- Takes torque from a gear and passes it to a roller chain; runs on a fixed 10 mm stud at 103 rpm.
- Datum: the gear's inner face; z runs outward, mm.
- Gear: bore 34, z=0 to 10, slid on from the inner side, with a keyway for a 4x4x8 key.
- Chain: ISO 606 06B-1, mid-plane at z=20. It drives 22-tooth sprockets that must turn at 56 rpm. Beside 12 teeth the standard allows a hub of 26.2 across.
- Two sealed bearings 10x22x6, at z=0 to 6 and z=16.9 to 22.9; their outer rings turn.
- Loads with a wheel locked: 19 N m, chain pull 1,050 N.
- Closed case, some dust. 600 yearly.

56 x 22 / 103 gives 12 teeth. On so small a sprocket the link plates run close to the hub, so this is 26 mm across beside the teeth, just inside the standard's limit.

Gear seat and sprocket are one piece of C45, which needs no second key between them. It is turned, toothed on the mill and hardened against chain wear. Both bearing seats and the gear seat are then ground to one axis, so gear and chain run true to each other.

The outer bearing lies directly under the chain's plane, where the pull acts. Its seat is slightly tight, because the outer ring turns. An 18 mm bore between the seats leaves a shoulder for each bearing.

The gear slides up to a 38 mm collar. Its seat is 0.04 mm under size, for retaining compound: a press fit there would squeeze the bearing inside. The key carries the torque.

The model, in build123d:

```python
"""Stud sprocket. Carries the gear on the countershaft, and drives the wheel chain.

The gear's inner face, z=0 in the brief, lies at z=34 here; z runs outward in both.
"""

from math import cos, pi, sin
from build123d import *

GLUE_PLAY = 0.04
RING_GRIP = 0.01  # N7 seats for both bearings, because their outer rings turn
KEY = 4
KEY_DEPTH = 2.5
BEARINGS = {"6003": (17, 35, 10, 22.8, 23.4), "6002": (15, 32, 9, 20.4, 21), "6001": (12, 28, 8, 17.1, 17.7),
            "6901": (12, 24, 6, 15.8, 16.4), "6900": (10, 22, 6, 13.8, 14.4)}
PITCH = 9.525
ROLLER_D = 6.35
TOOTH_W = 5.3
SMALL_TEETH = 12
SMALL_HUB_D = 26  # beside 12 teeth, within the shroud diameter of ISO 606: the link plates pass clear of it
GEAR_FROM = 34
GEAR_W = 10
WHEEL_CHAIN_Z = 54
STUD_TO = 57
STUD_HUB_D = 34


def half_section(rows):
    """Corners (radius, z) of a turned piece from rows (diameter, z) or (diameter, z, chamfer)."""
    points = []
    for k, (d, z, *chamfer) in enumerate(rows):
        here = Vector(d / 2, z)
        if chamfer:
            for other in (rows[k - 1], rows[(k + 1) % len(rows)]):
                p = here + (Vector(other[0] / 2, other[1]) - here).normalized() * chamfer[0]
                points.append((p.X, p.Y))
        else:
            points.append((here.X, here.Y))
    return points


def turned(rows):
    with BuildSketch(Plane.XZ) as section:
        Polygon(*half_section(rows), align=None)
    return section.sketch


def keyseat(shaft_d, z, length, width=KEY, depth=KEY_DEPTH):
    with BuildSketch(Plane((shaft_d / 2 - depth, 0, z), x_dir=(0, 0, 1), z_dir=(1, 0, 0))) as seat:
        SlotOverall(length, width)
    extrude(seat.sketch, depth + 1, mode=Mode.SUBTRACT)


def polar(r, angle):
    return r * cos(angle), r * sin(angle)


def pitch_r(teeth):
    return PITCH / 2 / sin(pi / teeth)


def tip_d(teeth):
    return round(2 * pitch_r(teeth) + PITCH / 2, 1)


def sprocket_gap(teeth):
    """One gap: the roller's seat, and flanks struck from the rollers beside it."""
    r, seat, step = pitch_r(teeth), ROLLER_D / 2 + 0.125, 2 * pi / teeth
    here, beside = Vector(r, 0), Vector(*polar(r, step))
    back = (here - beside).normalized()
    flank = [beside + back.rotate(Axis.Z, a) * (PITCH - seat) for a in (0, 20, 40)]
    other = [Vector(p.X, -p.Y) for p in flank]
    with BuildSketch() as gap:
        with BuildLine():
            ThreePointArc(other[0], (r - seat, 0), flank[0])
            ThreePointArc(*flank)
            Line(flank[2], other[2])
            ThreePointArc(*other)
        make_face()
    return gap.sketch


def sprocket_teeth(teeth, z):
    gap = sprocket_gap(teeth)
    with BuildSketch(Plane.XY.offset(z)) as gaps:
        with PolarLocations(0, teeth):
            add(gap)
    extrude(gaps.sketch, TOOTH_W / 2 + 0.3, both=True, mode=Mode.SUBTRACT)


def tooth_rim(teeth, z):
    """Rows of a sprocket's rim, with the lead-in that takes the chain."""
    d, w = tip_d(teeth), TOOTH_W / 2
    return [(d - 5, z - w), (d, z - w + 0.8), (d, z + w - 0.8), (d - 5, z + w)]


BORE_6900, WIDTH_6900 = BEARINGS["6900"][1] - RING_GRIP, BEARINGS["6900"][2]
GEAR_SEAT = STUD_HUB_D - GLUE_PLAY  # a press here would close the bearing under it
STUD_SPROCKET = [(BORE_6900, GEAR_FROM, 0.3), (GEAR_SEAT, GEAR_FROM, 0.5), (GEAR_SEAT, GEAR_FROM + GEAR_W), (38, GEAR_FROM + GEAR_W),
                 (38, GEAR_FROM + GEAR_W + 2), (SMALL_HUB_D, GEAR_FROM + GEAR_W + 2), (SMALL_HUB_D, WHEEL_CHAIN_Z - TOOTH_W / 2), *tooth_rim(SMALL_TEETH, WHEEL_CHAIN_Z),
                 (BORE_6900, WHEEL_CHAIN_Z + TOOTH_W / 2, 0.3), (BORE_6900, STUD_TO - WIDTH_6900 - 0.1), (18, STUD_TO - WIDTH_6900 - 0.1),
                 (18, GEAR_FROM + WIDTH_6900), (BORE_6900, GEAR_FROM + WIDTH_6900)]
GEAR_KEY_L = 8

with BuildPart() as sprocket:
    revolve(turned(STUD_SPROCKET), Axis.Z)
    sprocket_teeth(SMALL_TEETH, WHEEL_CHAIN_Z)
    keyseat(STUD_HUB_D, GEAR_FROM + GEAR_W / 2, GEAR_KEY_L)

result = sprocket.part
```
